A soft rubber gripper body needs a rigid top that fixes it to a robot arm and feeds it air. The arm offers an M8-6H port at least 10 mm deep, with a countersink up to 10 mm wide in a flat face, tightened to 5 N m and sealed there by a 14 × 1 mm O-ring. Take the body's flat top as datum. Its neck is a bore of 18 mm, 5 mm long, opening into a chamber. Four ribs on the chamber's walls end 10.3 mm from the axis and need backing from 5 to 17 mm below the datum, against 0.8 bar of vacuum. At 0.2 bar of pressure the body must stay on, yet it must peel off by hand and turn to any angle. Stay within 20 mm below the datum, put the mounting face no more than 14 mm above it, and weigh at most 45 g. The yearly need is 2,000, for refitting often in dry rooms.

Everything here except the spanner flats is round, so I turn the cap from brass hexagon bar, 21 mm across flats, and nickel-plate it. Brass stands repeated refitting better than aluminium, whose threads gall.

The 19 mm seat stretches the neck by 5.6% to seal it and lets the body turn. Behind it the skirt steps out to 20.6 mm, which holds the neck and meets the ribs at 10.3 mm radius. A tapered nose of 17.6 mm enters the neck before stretching it. Boring the skirt to 15.5 mm takes out 4.06 cm³ × 8.5 g/cm³ = 35 g and leaves about 37 g.

The stud has a 3 mm air bore and a 6.4 mm relief below the thread, so the face seats fully. At 5 N m the relief carries about 3,100 N / 25 mm² = 125 MPa, well under the yield of about 300 MPa. The groove is 0.8 mm deep and squeezes the O-ring by 20%.

The part in CadQuery (millimetres):

```python
"""Hex cap."""

from math import cos, radians, tan
import cadquery as cq

NECK_L = 5
STAY_L = 12
HEX_AF = 21  # spanner size, ISO 272
HEX_CORNERS = 23.9
HEX_H = 5.5
HEX_FACE_D = 20.6
HEX_CHAMFER = 30
STUD_D = 8  # M8 x 1.25, ISO 261; tightened to 5 N m, holding the hexagon
STUD_PITCH = 1.25
STUD_L = 8.8
STUD_TOP = HEX_H + STUD_L
STUD_CHAMFER = 0.9
STUD_NECK_D = 6.4  # a relief that clears the crests of an M8-6H port, so that the hexagon seats; no thread tool cuts up to the shoulder
STUD_NECK_L = 2
STUD_DEPTH = 0.613 * STUD_PITCH
STUD_ROOT_W = 0.25  # keeps the pitch diameter within class 6g, ISO 965, once it is plated
STUD_FLANKS = 60
STUD_TURNS = 7
STUD_RUN_OUT = 1  # the groove runs out in the neck, this far above the mounting face
PORT_D = 3
SEAL_GROOVE_D = 15.8  # in the mounting face; it grips the O-ring 14 x 1 that seals the port
SEAL_GROOVE_W = 1.5
SEAL_GROOVE_DEPTH = 0.8  # squeezes the ring by 20%
SEAT_D = 19
SKIRT_D = HEX_FACE_D  # its shoulder is the barb behind the body's neck
BARB_EDGE = 0.2
NOSE_D = 17.6  # enters the neck before it is stretched
NOSE_L = 2.5
HOLLOW_D = 15.5
HOLLOW_TOP = 2
LEAD_IN = 0.3
SPIGOT_L = NECK_L + STAY_L + NOSE_L


def turned(outline):
    """Half the section of a turned piece, from (diameter, z) corners."""
    return cq.Workplane("XZ").polyline([(d / 2, z) for d, z in outline]).close()


def skirt_outline():
    """From the nose to the barb; z = 0 is the face that bears on the body's flat top"""
    return [(NOSE_D, -SPIGOT_L), (SKIRT_D, NOSE_L - SPIGOT_L), (SKIRT_D, -NECK_L - BARB_EDGE), (SKIRT_D - 2 * BARB_EDGE, -NECK_L)]


def hexagon_outline():
    """Over the corners, chamfered on both faces."""
    drop = (HEX_CORNERS - HEX_FACE_D) / 2 * tan(radians(HEX_CHAMFER))
    return [(HEX_FACE_D, 0), (HEX_CORNERS, drop), (HEX_CORNERS, HEX_H - drop), (HEX_FACE_D, HEX_H)]


def stud_outline():
    """From the mounting face upward."""
    neck_top = HEX_H + STUD_NECK_L
    return [(STUD_NECK_D, HEX_H), (STUD_NECK_D, neck_top), (STUD_D, neck_top + (STUD_D - STUD_NECK_D) / 2),
            (STUD_D, STUD_TOP - STUD_CHAMFER), (STUD_D - 2 * STUD_CHAMFER, STUD_TOP)]


def hollow_outline():
    """From the nose inward"""
    return [(HOLLOW_D + 2 * LEAD_IN, -SPIGOT_L), (HOLLOW_D, LEAD_IN - SPIGOT_L), (HOLLOW_D, HOLLOW_TOP)]


def stud_groove():
    root_d, mouth_d = STUD_D - 2 * STUD_DEPTH, STUD_D + 0.1
    mouth_w = STUD_ROOT_W + (mouth_d - root_d) * tan(radians(STUD_FLANKS / 2))
    section = turned([(root_d, -STUD_ROOT_W / 2), (mouth_d, -mouth_w / 2), (mouth_d, mouth_w / 2), (root_d, STUD_ROOT_W / 2)])
    path = cq.Wire.makeHelix(STUD_PITCH, STUD_PITCH, STUD_D / 2)
    return section.sweep(path, isFrenet=True)


seat = [(SEAT_D, -NECK_L), (SEAT_D, 0)]
cap = turned(
    [*skirt_outline(), *seat, *hexagon_outline(), *stud_outline(), (0, STUD_TOP), (0, HOLLOW_TOP), *reversed(hollow_outline())]
).revolve(360, (0, 0, 0), (0, 1, 0))
cap = cap.intersect(cq.Workplane("XY").polygon(6, HEX_AF / cos(radians(30))).extrude(SPIGOT_L, both=True))
# The groove for the port seal, and the air port
cap = cap.cut(
    cq.Workplane("XY", origin=(0, 0, HEX_H))
    .circle(SEAL_GROOVE_D / 2)
    .circle(SEAL_GROOVE_D / 2 - SEAL_GROOVE_W)
    .extrude(-SEAL_GROOVE_DEPTH)
)
cap = (
    cap.faces(">Z")
    .workplane(origin=(0, 0, STUD_TOP))
    .cskHole(PORT_D, PORT_D + 2 * LEAD_IN, 90, depth=STUD_TOP)
)
turn = stud_groove()
for k in range(STUD_TURNS):
    cap = cap.cut(turn.translate((0, 0, HEX_H + STUD_RUN_OUT + k * STUD_PITCH)))

result = cap
```
